This one carries the motor of a robot's screwdriver. Take the spindle's axis as origin, and the plane on which the gearhead stands as height zero.

The gearhead is 42 square, with a 26 mm pilot 3 high and four M3 threads on a 35 circle at 45 degrees; its shaft points down. A shaft coupling begins 18 below. A vertical slide stands behind, with a 1 mm deep seat whose floor is 45 from the axis and whose upper shoulder lies at height zero. Two M4 screws come through it, 8 each side of centre and 8 below zero. A sheet cover closes round, 60 wide inside, its front 39.5 ahead; M3 screws enter from both sides, 22 behind the axis and 13 ahead, 8 below zero. Torque peaks at 4 N m, and a crash pushes up with 200 N. 120 a year.

Motor, slide and cover all fasten to this piece, so a solid block makes sense: 6061-T6, milled from both sides, 84 x 60 and 16 thick, black anodised. That fills the cover's width, leaves 0.5 in front and stays 2 clear of the coupling.

The 16 mm gives the edge threads metal above and below. Two M4 threads, 12.5 deep, face the slide, and four M3 threads take the cover. The rear edge sits in the slide's seat, whose shoulder squares it.

In a crash, 200 N at 45 mm tips the shelf about its top edge, 8 mm above the screws: 9,000 / 8 = 1.1 kN, shared by two M4. The 4 N m of torque adds 4,000 / 16 = 250 N.

A 26 mm bore right through centres the gearhead and passes its shaft. The gearhead's screws come from below with heads sunk 6, clear of the coupling.

CAD program (OpenSCAD, mm):

```openscad
// Driver shelf. The spindle's axis stands at x = 285, y = 0, and the brief's height zero is z = 146; the slide lies toward -x.

$fn = 96;
eps = 0.01;

PITCH = [[3, 0.5], [4, 0.7], [5, 0.8], [6, 1], [8, 1.25], [16, 2]];  // ISO 261, coarse
CLEAR = [[3, 3.4], [4, 4.5], [5, 5.5], [6, 6.6], [8, 9]];  // ISO 273, medium
HEAD_ROOM = [[3, 6.5], [4, 8], [5, 9.5], [6, 11], [8, 15]];  // counterbores for ISO 4762
SHEET = 1.5;  // panels and covers, bent at a radius of one thickness
LEAD_IN = 0.5;
SEAT = 1;
SIDES = [-1, 1];

LINK2_L = 285;
BLOCK_H = 13;
CARRIAGE_X1 = 203;
TOOL_PLATE_T = 11;
TOOL_PLATE_X1 = CARRIAGE_X1 + TOOL_PLATE_T;
FLOAT_RAIL_X = TOOL_PLATE_X1 - SEAT;
DRIVER_SLIDE_X0 = FLOAT_RAIL_X + BLOCK_H - SEAT;
DRIVER_SLIDE_T = 16;
DRIVER_SLIDE_X1 = DRIVER_SLIDE_X0 + DRIVER_SLIDE_T;
SHELF_X0 = DRIVER_SLIDE_X1 - SEAT;
SHELF_Z0 = 130;
SHELF_Z1 = 146;
SHELF_HALF = 30;
SHELF_SCREWS = [for (s = SIDES) [s * 8, (SHELF_Z0 + SHELF_Z1) / 2]];
HOOD_X1 = 326;
HOOD_SCREWS = [for (x = [263, 298]) [x, 138]];
GEARHEAD_PILOT = 26;
GEARHEAD_HOLES = circle_of(4, 35, 45);

t = SHELF_Z1 - SHELF_Z0;
x1 = HOOD_X1 - SHEET - 0.5;
corner_r = 2;

function polar(radius, angle) = [radius * cos(angle), radius * sin(angle)];

function circle_of(count, pcd, start = 0) =
    [for (k = [0 : count - 1]) polar(pcd / 2, start + k * 360 / count)];

// Holes start at the origin and go down along -z.
module drill(d, depth) {
    translate([0, 0, -depth])
        cylinder(d = d, h = depth + eps);
}

// A hole that ends in the point of a 118 degree drill.
module drill_blind(d, depth) {
    rotate_extrude()
        polygon([
            [0, -depth - d / 2 * tan(31)],
            [d / 2, -depth],
            [d / 2, eps],
            [0, eps]
        ]);
}

module tap_blind(m, depth) {
    pitch = lookup(m, PITCH);
    drill(m, depth);
    drill_blind(m - pitch, depth + 3 * pitch);
}

module counterbore(m, sink, depth) {
    drill(lookup(m, CLEAR), depth);
    drill(lookup(m, HEAD_ROOM), sink);
}

// A seat with its lead-in.
module bore(d, depth) {
    drill(d, depth);
    translate([0, 0, -LEAD_IN])
        cylinder(r1 = d / 2, r2 = d / 2 + LEAD_IN + eps, h = LEAD_IN + eps);
}

module outline() {
    hull() {
        translate([SHELF_X0, -SHELF_HALF])
            square([corner_r, 2 * SHELF_HALF]);
        for (s = SIDES)
            translate([x1 - corner_r, s * (SHELF_HALF - corner_r)])
                circle(r = corner_r);
    }
}

difference() {
    translate([0, 0, SHELF_Z0])
        linear_extrude(height = t)
            outline();

    translate([LINK2_L, 0, SHELF_Z1])
        bore(GEARHEAD_PILOT, t + eps);

    for (p = GEARHEAD_HOLES)
        translate([LINK2_L + p[0], p[1], SHELF_Z0])
            rotate([180, 0, 0])
                counterbore(3, 6, t + eps);

    for (p = SHELF_SCREWS)
        translate([SHELF_X0, p[0], p[1]])
            rotate([0, -90, 0])
                tap_blind(4, 12.5);

    for (s = SIDES, p = HOOD_SCREWS)
        translate([p[0], s * SHELF_HALF, p[1]])
            rotate([-s * 90, 0, 0])
                tap_blind(3, 5.5);
}
```
